Please design the drive-end shield of a servo motor, 10,000 a year. It carries the whole motor and the front bearing.

Datum is the mounting face; distances run rearward.
- Machine: 80 mm square face, pilot 70 h7 reaching 3 mm forward, four M6 bolts on a 90 mm circle at 45°. Outside the pilot, nothing may stand proud of the face.
- Housing: starts at 8 mm, bore 75 H7, M4 threads at (22, 35.5) repeated every 90°. Cap heads are 7 mm across and 4 high. The joint takes a 1 mm O-ring cord.
- Bearing 47 x 14 from 5.5 mm, held both ways, with a 1.75 mm circlip behind.
- Lip seal 35 x 6 from -2 mm; a shaft circlip 27 mm across turns at 4.3 to 5.5 mm.
- Winding resin begins at 22.8 mm outside radius 28.7, and at 24 mm inside radius 27.4.

Loads: 565 N radial, 236 N axial, 9.6 N·m. IP65, about 107 °C.

The shield must hold bearing, seal and housing on one axis and stay stiff under 565 N. At 10,000 a year, die-cast A380 gives the ribs and pockets directly; pilot, spigot and seats are then turned.

- A 3.5 mm web lies between a ring recess in the face and a pocket behind. Eight ribs, 2 mm at their crests, tie the bearing hub to the spigot.
- The spigot is 74.99 mm across and 6 mm long. Its 0.78 mm groove squeezes the O-ring by 22%.
- The M4 screws lie 41.8 mm from the axis, outside the O-ring, so they need no seals. Open notches 5 mm deep sink their 4 mm heads and leave 3 mm beneath.
- The bearing seat is 46.98 mm. The hub leaves about 2.1 mm of wall round the circlip groove.
- A 32 mm opening lets the shaft circlip turn, and a 0.5 mm relief keeps the web off the bearing's side shield.

CAD program (CadQuery, mm):

```python
"""Front shield."""

import math
import cadquery as cq

FRAME = 80
TIE_X, TIE_Y = 22, 35.5  # shield screws, repeated every 90 degrees
NOTCH_W = 9.5
M4_CLEAR = 4.5
LEAD_IN, SEAT_FILLET = 0.5, 0.5
CAST_FILLET = 1
DRAFT_OUT, DRAFT_POCKET, DRAFT_IN = 1.5, 3, 4
FLANGE_T, FLANGE_R = 8, 6
PILOT_D, PILOT_H = 70, 3
BOLT_CIRCLE, BOLT_HOLE, BOLT_SINK = 90, 6.6, 8.4
FACE_RECESS_D, NOSE_D, FACE_RECESS_AT = 64.5, 45, 0.5
FRONT_NOTCH_DEPTH = 5
FRONT_WEB_AT, FRONT_POCKET_D = 4, 69
FRONT_HUB_D, FRONT_HUB_AT = 53.5, 23
RIBS, RIB_T = 8, 2
SEAL_D, SEAL_W, SEAL_AT = 35, 6, -2
SEAL_STOP_D = 32
FRONT_BEARING, FRONT_BEARING_AT = (20, 47, 14, 28.6, 7.9), 5.5  # 6204-2Z/C3, the fixed bearing
FRONT_SHOULDER_D, FRONT_SEAT_TIGHT = 42, 0.02  # N7 centres the ring, and retaining compound keeps it from creeping when hot
BORE_CLIP_GROOVE = 49.5
BORE_CLIP_SLOT = 1.85
FRONT_BEARING_END = FRONT_BEARING_AT + FRONT_BEARING[2]
STATOR_BORE = 75
SPIGOT_L, SPIGOT_PLAY = 6, 0.01  # H7/h6 holds the shaft square to the mounting face; a land of 3.6 lies beyond the O-ring
GROOVE_W = 1.3
GROOVE_DEPTH = 0.78
GROOVE_FROM_FACE = 0.8


def tan(degrees):
    return math.tan(math.radians(degrees))


def polar(radius, degrees):
    return radius * math.cos(math.radians(degrees)), radius * math.sin(math.radians(degrees))


def turned(point, degrees):
    """A corner (x, y) turned about the origin."""
    c, s = polar(1, degrees)
    return point[0] * c - point[1] * s, point[0] * s + point[1] * c


def four(x, y):
    return [turned((x, y), angle) for angle in (0, 90, 180, 270)]


def outline(corners):
    """A sketch through corners (x, y), or (x, y, radius) where they are rounded."""
    sketch = cq.Sketch().polygon([c[:2] for c in [*corners, corners[0]]])
    for x, y, radius in (c for c in corners if len(c) > 2):
        sketch = sketch.reset().vertices(cq.selectors.NearestToPointSelector((x, y, 0))).fillet(radius)
    return sketch.reset()


def revolved(corners):
    """Half a section (radius, z) revolved about Z."""
    return cq.Workplane("XZ").placeSketch(outline(corners)).revolve(360, (0, 0, 0), (0, 1, 0))


def spigot_corners(bore, face, way):
    """A spigot from its root to its tip, with an O-ring groove and a lead-in."""
    r, groove = (bore - SPIGOT_PLAY) / 2, bore / 2 - GROOVE_DEPTH
    steps = [(r, 0), (r, GROOVE_FROM_FACE), (groove, GROOVE_FROM_FACE), (groove, GROOVE_FROM_FACE + GROOVE_W), (r, GROOVE_FROM_FACE + GROOVE_W), (r, SPIGOT_L - 0.3), (r - 0.3, SPIGOT_L)]
    return [(radius, face + way * z) for radius, z in steps]


TIES = four(TIE_X, TIE_Y)
BOLTS = four(*polar(BOLT_CIRCLE / 2, 45))


def front_flange():
    """The square plate with its notches."""
    flange = (
        cq.Workplane("XY", origin=(0, 0, FLANGE_T))
        .placeSketch(cq.Sketch().rect(FRAME, FRAME).vertices().fillet(FLANGE_R).reset())
        .extrude(-FLANGE_T, taper=DRAFT_OUT)
    )
    # The four open pockets round the heads of the shield screws
    notch = (
        cq.Workplane("XY", origin=(0, 0, FRONT_NOTCH_DEPTH))
        .center(TIE_X, TIE_Y + NOTCH_W / 2)
        .slot2D(2 * NOTCH_W, NOTCH_W, 90)
        .extrude(-FLANGE_T, taper=-DRAFT_POCKET)
    )
    for angle in (0, 90, 180, 270):
        flange = flange.cut(notch.rotate((0, 0, 0), (0, 0, 1), angle))
    return flange


def front_hollows():
    """The cast recess in the face, and the ribbed pocket behind the web."""
    lean, lean_hub = (PILOT_H + 1 + FACE_RECESS_AT) * tan(DRAFT_IN), (FRONT_HUB_AT + 1 - FRONT_WEB_AT) * tan(DRAFT_OUT)
    rim_at, top = FLANGE_T + SPIGOT_L + 1, FRONT_HUB_AT + 1
    hollows = revolved([(FRONT_HUB_D / 2 + lean_hub, FRONT_WEB_AT, CAST_FILLET), (FRONT_POCKET_D / 2 - (rim_at - FRONT_WEB_AT) * tan(DRAFT_IN), FRONT_WEB_AT, CAST_FILLET),
                        (FRONT_POCKET_D / 2, rim_at), (FRONT_POCKET_D / 2, top), (FRONT_HUB_D / 2, top)])
    rib_foot, rib_top = FRONT_WEB_AT - 1, FLANGE_T + SPIGOT_L - 1
    half_foot = RIB_T / 2 + (rib_top - rib_foot) * tan(DRAFT_IN)
    rib = (
        cq.Workplane("YZ", origin=(FRONT_HUB_D / 2 - 1, 0, 0))
        .polyline([(-half_foot, rib_foot), (half_foot, rib_foot), (RIB_T / 2, rib_top), (-RIB_T / 2, rib_top)])
        .close()
        .extrude(FRONT_POCKET_D - FRONT_HUB_D + 2)
    )
    for i in range(RIBS):
        hollows = hollows.cut(rib.rotate((0, 0, 0), (0, 0, 1), i * 360 / RIBS))
    recess = revolved([(NOSE_D / 2, -PILOT_H - 1), (FACE_RECESS_D / 2, -PILOT_H - 1), (FACE_RECESS_D / 2 - lean, FACE_RECESS_AT, CAST_FILLET), (NOSE_D / 2 + lean, FACE_RECESS_AT, CAST_FILLET)])
    return hollows.union(recess)


def front_bore_corners():
    """Seal seat, bearing seat and circlip groove, from the nose to the rear."""
    seal, seat, clip, stop = SEAL_D / 2, (FRONT_BEARING[1] - FRONT_SEAT_TIGHT) / 2, BORE_CLIP_GROOVE / 2, SEAL_AT + SEAL_W
    return [(seal + LEAD_IN * tan(30), -PILOT_H), (seal, -PILOT_H + LEAD_IN), (seal, stop, SEAT_FILLET), (SEAL_STOP_D / 2, stop), (SEAL_STOP_D / 2, FRONT_BEARING_AT - 0.5),
            (FRONT_SHOULDER_D / 2 - 0.5, FRONT_BEARING_AT - 0.5), (FRONT_SHOULDER_D / 2, FRONT_BEARING_AT), (seat, FRONT_BEARING_AT, SEAT_FILLET), (seat, FRONT_BEARING_END), (clip, FRONT_BEARING_END),
            (clip, FRONT_BEARING_END + BORE_CLIP_SLOT), (seat, FRONT_BEARING_END + BORE_CLIP_SLOT), (seat, FRONT_HUB_AT - LEAD_IN), (seat + LEAD_IN, FRONT_HUB_AT)]


spigot, pilot = spigot_corners(STATOR_BORE, FLANGE_T, 1), PILOT_D / 2 - 0.01
body = revolved([(0, -PILOT_H), (pilot - LEAD_IN, -PILOT_H), (pilot, -PILOT_H + LEAD_IN), (pilot, 0), *spigot,
                 (FRONT_HUB_D / 2 + 2, spigot[-1][1]), (FRONT_HUB_D / 2 + 2, FRONT_HUB_AT), (0, FRONT_HUB_AT)])
bore = revolved([(0, -PILOT_H), *front_bore_corners(), (0, FRONT_HUB_AT)])

shield = front_flange().union(body).cut(front_hollows()).cut(bore)
shield = (
    shield.copyWorkplane(cq.Workplane("YX"))
    .pushPoints(BOLTS)
    .cskHole(BOLT_HOLE, BOLT_SINK, 90)
)
shield = (
    shield.copyWorkplane(cq.Workplane("XY", origin=(0, 0, FLANGE_T)))
    .pushPoints(TIES)
    .hole(M4_CLEAR)
)

result = shield
```
